A pusher motor has to be held in the tail of a soft foam body. Take the mount's rear face on the shaft axis as datum. Behind it sits a 2 mm aluminium cross with arms 9 mm wide and four 3.4 mm holes on a 17 mm radius; it must come off from behind. The body halves close round the mount with a 42.3 mm bore, a shoulder 14.15 mm ahead of the datum that is open to 34 mm, and a flat slot on the joint plane, 60.6 mm wide, 2.5 mm high and reaching 12.3 mm ahead. The motor pushes forward with 9 N, twists with up to 0.2 N·m and gets warm. Three 3 mm leads and the cooling air must pass through. 6,000 a year.

Foam can't hold screws, so this part has to take them and spread the load. Glass-filled nylon stays stiff near a warm motor, and injection moulding forms cup, tabs and bosses in one shot.

The cup is 42 mm across and 14 mm long, with a wall of 1.7 to 2 mm. Its front rim presses on the foam shoulder: 9 N over about 210 mm² is 0.04 MPa. Two flat tabs, 60 mm across their ends, lie between the body halves and take the twist.

Four 7 mm bosses stand ahead of the cross's holes. Their 12 mm pilots narrow from 2.6 to 2.35 mm and suit 2.9 mm thread-forming screws, so no inserts are needed. The 2.5 mm floor has four 9 mm windows at 45 degrees, between the cross's arms, for leads and air, and an 8 mm hole in the middle. Cup, tabs, bosses and pilots have at least 0.6 degrees of draft, and the mould parts at the rear face.

The model, in CadQuery:

```python
"""Motor mount. A cup with a spoked floor, four bosses for the motor's cross, and two tabs, which lie between the shells."""

import cadquery as cq

MOUNT_D, MOUNT_L, MOUNT_WALL, MOUNT_FLOOR, MOUNT_TABS, MOUNT_EYE = 42, 14, 2, 2.5, 60, 8
CROSS_R = 17
BOSS_D, BOSS_L, BOSS_PILOT = 7, 12, 2.6  # for ST2.9 thread-forming screws in glass-filled nylon; the drafted pilot stays clear of their core
MOUNT_WINDOW_R = 12.5
MOUNT_WINDOW_D = 9


def mount_pilots():
    """The bosses' holes, widest where the screws go in."""
    return (
        cq.Workplane("XY")
        .polarArray(CROSS_R, 0, 360, 4)
        .circle(BOSS_PILOT / 2)
        .extrude(-BOSS_L, taper=0.6)
    )


cavity = cq.Solid.makeCone(
    MOUNT_D / 2 - MOUNT_WALL,
    MOUNT_D / 2 - MOUNT_WALL + 0.2,
    MOUNT_L,
    pnt=cq.Vector(0, 0, -MOUNT_FLOOR),
    dir=cq.Vector(0, 0, -1),
)
tabs = cq.Workplane("XY").rect(MOUNT_TABS, MOUNT_WALL + 0.2).extrude(2 - MOUNT_L, taper=0.6)
bosses = (
    cq.Workplane("XY")
    .polarArray(CROSS_R, 0, 360, 4)
    .circle(BOSS_D / 2)
    .extrude(-BOSS_L, taper=0.6)
)
eye = cq.Workplane("XY").circle(MOUNT_EYE / 2).extrude(-MOUNT_FLOOR)
windows = (
    cq.Workplane("XY")
    .polarArray(MOUNT_WINDOW_R, 45, 360, 4)
    .circle(MOUNT_WINDOW_D / 2)
    .extrude(-MOUNT_FLOOR)
)

result = (
    cq.Workplane("XY")
    .circle(MOUNT_D / 2)
    .extrude(-MOUNT_L, taper=0.6)
    .union(tabs)
    .cut(cq.Workplane(obj=cavity))
    .edges()
    .filter(lambda e: abs(e.Center().z + MOUNT_FLOOR) < 1e-4)
    .fillet(0.8)
    .union(bosses)
    .cut(mount_pilots())
    .cut(eye)
    .cut(windows)
)
```
